Two of a quadcopter's four rotors turn anticlockwise, seen from above. This is their propeller; 20 are needed a year.

Take the middle of the hub's underside as datum.

- Hover: 24 N of lift at about 2,400 rpm, for at most 200 W at the shaft. Full thrust: 43 N at 3,200 rpm and 1.34 N·m.
- It sits on a motor face 36 mm across. A bush, 13 mm outside and 18 mm long, is glued into it from below and centres it on the shaft.
- Two 3 mm dowels, 22 mm apart, stand 10 mm out of the motor and carry the torque. It must not fit upside down.
- A 23 mm washer presses on its top with up to 980 N, 20 mm above the datum.
- The next rotor's axis is 849 mm away. Leg tops stand 30 mm below the datum, 275 mm out.
- Outdoor use, dry weather.

Hover power sets the diameter. A 660 mm disc needs 24^1.5 / √(2 × 1.2 × 0.342) = 130 W in theory, or about 186 W at 70% efficiency. It also leaves 189 mm to a like disc beside it.

Maple is routed from both sides, then balanced by sanding and varnished. No mould is needed.

- The blades are flat underneath with a crowned back, so the lower face is simple to cut. The chord is widest, about 60 mm, at 120 mm radius. Over the outer part the pitch is about 234 mm.
- The blades thicken and flatten into a round hub, 44 mm across and 20 mm high.
- The dowel holes are 3.2 mm wide and 11 mm deep, from below only. Vents of 2.5 mm go on through, too small for a dowel, so the propeller can't go on upside down.
- Each dowel presses with 1,340 / 22 = 61 N on 3 × 10 mm of wood, or 2 MPa.
- The 13.1 mm bore leaves room for glue round the bush.

The part in build123d (millimetres):

```python
"""Propeller CCW."""

from build123d import *

PIN_PITCH = {1: 22, -1: 25}
HUB_D, HUB_H = 44, 20
HUB_PIN_HOLE, HUB_PIN_DEEP, HUB_VENT = 3.2, 11, 2.5  # the dowels enter from below only
HUB_BORE = 13.1
BLADE = [(13, -16, 16, 0.3, 0.3, 19.2, 0.1), (18, -16, 16, 0.4, 0.6, 18.7, 0.2), (24, -16.5, 16, 0.5, 2.8, 15.8, 0.8), (32, -18, 17, 0.7, 8.2, 9, 2), (43, -22, 20, 0.9, 13.2, 3.8, 3.4),
         (60, -27, 23, 1.2, 15.8, 1.6, 4.2), (85, -31, 25, 1.6, 16.2, 1.3, 4.4), (120, -33, 25, 2.2, 16.2, 1.2, 4.3), (160, -32, 24, 3.4, 15.8, 1.2, 4),
         (205, -29, 22, 5.6, 15, 1.2, 3.6), (250, -25, 18, 7.6, 14, 1.2, 3), (285, -21, 15, 9, 13.6, 1.2, 2.4), (308, -18, 11, 9.8, 13.2, 1.2, 1.8),
         (322, -14, 6, 10.5, 12.8, 1.2, 1.3), (330, -9, -1, 11.1, 12, 1.2, 0.5)]
AIRFOIL = ((0, 0), (0.06, 0.45), (0.17, 0.84), (0.34, 1), (0.6, 0.8), (0.82, 0.42), (1, 0))  # share of the chord from the leading edge, share of the crown
UP = (Align.CENTER, Align.CENTER, Align.MIN)


def faired(rows, count=40):
    """Rows on curves that pass through the given ones without overshoot, closer together toward root and tip."""
    rates = [[(v - u) / (b[0] - a[0]) for u, v in zip(a, b)] for a, b in zip(rows, rows[1:])]
    slopes = [rates[0], *([2 * p * q / (p + q) if p * q > 0 else 0 for p, q in zip(a, b)] for a, b in zip(rates, rates[1:])), rates[-1]]
    out = []
    for i in range(count + 1):
        share = i / count
        r = rows[0][0] + (rows[-1][0] - rows[0][0]) * (0.3 * share + 0.7 * share * share * (3 - 2 * share))
        k = max(j for j in range(len(rows) - 1) if rows[j][0] <= r)
        h = rows[k + 1][0] - rows[k][0]
        t = (r - rows[k][0]) / h
        out.append([(1 + 2 * t) * (1 - t) ** 2 * a + t * (1 - t) ** 2 * h * p + t * t * (3 - 2 * t) * b + t * t * (t - 1) * h * q for a, b, p, q in zip(rows[k], rows[k + 1], slopes[k], slopes[k + 1])])
    return out


hand = 1

with BuildPart() as blade:
    for r, trail, lead, z_trail, z_lead, land, crown in faired(BLADE):
        back = [(hand * (lead + u * (trail - lead)), z_lead + u * (z_trail - z_lead) + land + k * crown) for u, k in AIRFOIL]
        with BuildSketch(Plane.YZ.offset(r)):
            with BuildLine():
                Spline(*back)
                Polyline(back[-1], (hand * trail, z_trail), (hand * lead, z_lead), back[0])
            make_face()
    loft()
with BuildPart() as prop:
    Cylinder(HUB_D / 2, HUB_H, align=UP)
    with PolarLocations(0, 2):
        add(blade.part)
    with Locations((0, 0, HUB_H)):
        Hole(HUB_BORE / 2)
    with GridLocations(PIN_PITCH[hand], 0, 2, 1):
        Cylinder(HUB_PIN_HOLE / 2, HUB_PIN_DEEP, align=UP, mode=Mode.SUBTRACT)
        Cylinder(HUB_VENT / 2, HUB_H, align=UP, mode=Mode.SUBTRACT)

result = prop.part
```
